Two thin plastic half-shells, front and rear, meet along a robot's shoulder. Pressed by hand, their edges would step. This part keeps them level on one side; both sides need it, 400 a year.

- The shells are 2.5 mm ABS with a 0.5 mm gap between them.
- Their outside follows, as radius and height: (209, 885), (197, 940), (180, 990), (154, 1045), (120, 1092).
- The rear shell slides on and off along the robot while the front one stays.
- A service window ends at height 870, and the head's neck begins at radius 80.
- Inside runs a steel bridge. Its outer face is at 194.5 from the centre up to height 915, then passes (163, 1000) and (116, 1065).
- Nothing may show outside.

The front shell stays on, so most of the lap belongs to it. The lap is a tongue in three pieces. The lower and upper ones are bonded behind the front shell's edge with half their width, and the rear shell slides over the other half.

A tongue in one piece holds up only the rear shell. Pressed beside the seam, the front one can sink with its tongue, by nearly 2 mm at height 915 and more above, before the bridge stops it. The tongue is therefore parted at heights 940 and 1000, with 2 mm between the pieces, and the middle piece is bonded to the rear shell instead, where it holds up the front one. Three loose pieces so alike would get mixed up, so a set is printed as one part, with a link 1.5 mm wide across each gap. Both links must be cut away flush before bonding, since one left in would tie the shells together. The middle piece comes and goes with the rear shell, whose designer is asked to add it there. Toward the ends of the lap, up to 69 mm from the middle piece, the front shell has only its own stiffness and that of the piece bonded to it.

It has to follow a double curve at the shoulder. A flat strip would touch only in places, and a mould for 400 small sets a year is hard to justify. It is therefore printed in PA12, which is tough enough for the knocks it gets when the shells are pushed on. At 4 mm thick it hardly bends, so it is the shells that give.

A square edge clears the other shell by only about 0.2 mm as they meet, less than formed shells vary, and can catch it. Both long outer edges of each piece therefore have a 1 mm chamfer, which makes it about 1.2 mm; with both, one set still suits either side.

Its outer face lies 2.6 mm inside the body's surface: the 2.5 mm wall and 0.1 mm of glue. It is 4 mm thick. The tightest place is beside the bridge at height 915, where under 2 mm remains. The middle piece, which slides past the bridge, clears it by over 4 mm.

It spans 4.4 degrees, about 16 mm at the bottom and 11 at the top, and runs from height 880 to 1060, between the service window and the neck.

The model, in FreeCAD:

```python
"""Shoulder lap."""

import FreeCAD as App
import Part
from FreeCAD import Vector

WALL = 2.5  # the shells' formed ABS
BOND = 0.1
BODY = [(222, 250), (225, 380), (227.5, 500), (228.5, 600), (226.5, 700), (220, 800), (209, 885), (197, 940), (180, 990), (154, 1045), (120, 1092)]
LAP_ANGLE = 2.2
LAP_T = 4
LAP_EDGE = 1  # chamfer that leads the shells over the pieces
SHOULDER_LAP = (880, 1060)
PARTINGS, PARTING_GAP = (940, 1000), 2  # the middle piece is bonded to the rear shell, the others to the front one
LINK_W = 1.5  # holds a set together until it is bonded; cut away flush before that


def spline(points):
    """Edge on the smooth curve through points."""
    curve = Part.BSplineCurve()
    curve.interpolate(points)
    return curve.toShape()


def inset(rows, by, steps=16):
    """Points on the smooth curve through rows, moved to its left."""
    edge = spline([Vector(r, 0, z) for r, z in rows])
    points = []
    for k in range(steps + 1):
        u = edge.getParameterByLength(edge.Length * k / steps)
        tangent = edge.tangentAt(u)
        points.append(edge.valueAt(u) + Vector(-tangent.z, 0, tangent.x) * by)
    return points


def lap(low, high):
    """A tongue that is bonded behind one shell's edge; the other shell lies over its other half."""
    outer, inner = inset(BODY, WALL + BOND), inset(BODY, WALL + BOND + LAP_T)
    section = Part.Face(Part.Wire([
        spline(outer),
        Part.makeLine(outer[-1], inner[-1]),
        spline(inner),
        Part.makeLine(inner[0], outer[0]),
    ]))
    band = Part.Face(Part.makePolygon([
        Vector(0, 0, low),
        Vector(300, 0, low),
        Vector(300, 0, high),
        Vector(0, 0, high),
        Vector(0, 0, low),
    ]))
    profile = section.common(band).Faces[0]
    profile = profile.rotated(Vector(0, 0, 0), Vector(0, 0, 1), -LAP_ANGLE)
    part = profile.revolve(Vector(0, 0, 0), Vector(0, 0, 1), 2 * LAP_ANGLE)

    # the two long edges of the outside face
    upright = [e for e in part.Edges if e.Length > high - low]
    upright.sort(key=lambda e: e.CenterOfMass.x)
    return part.makeChamfer(LAP_EDGE, upright[-2:])


gaps = [
    Part.makeBox(100, 20, PARTING_GAP, Vector(130, s * (LINK_W / 2 + 10) - 10, z - PARTING_GAP / 2))
    for z in PARTINGS
    for s in (-1, 1)
]
laps = lap(*SHOULDER_LAP).cut(gaps)

result = laps
Part.show(result)
```
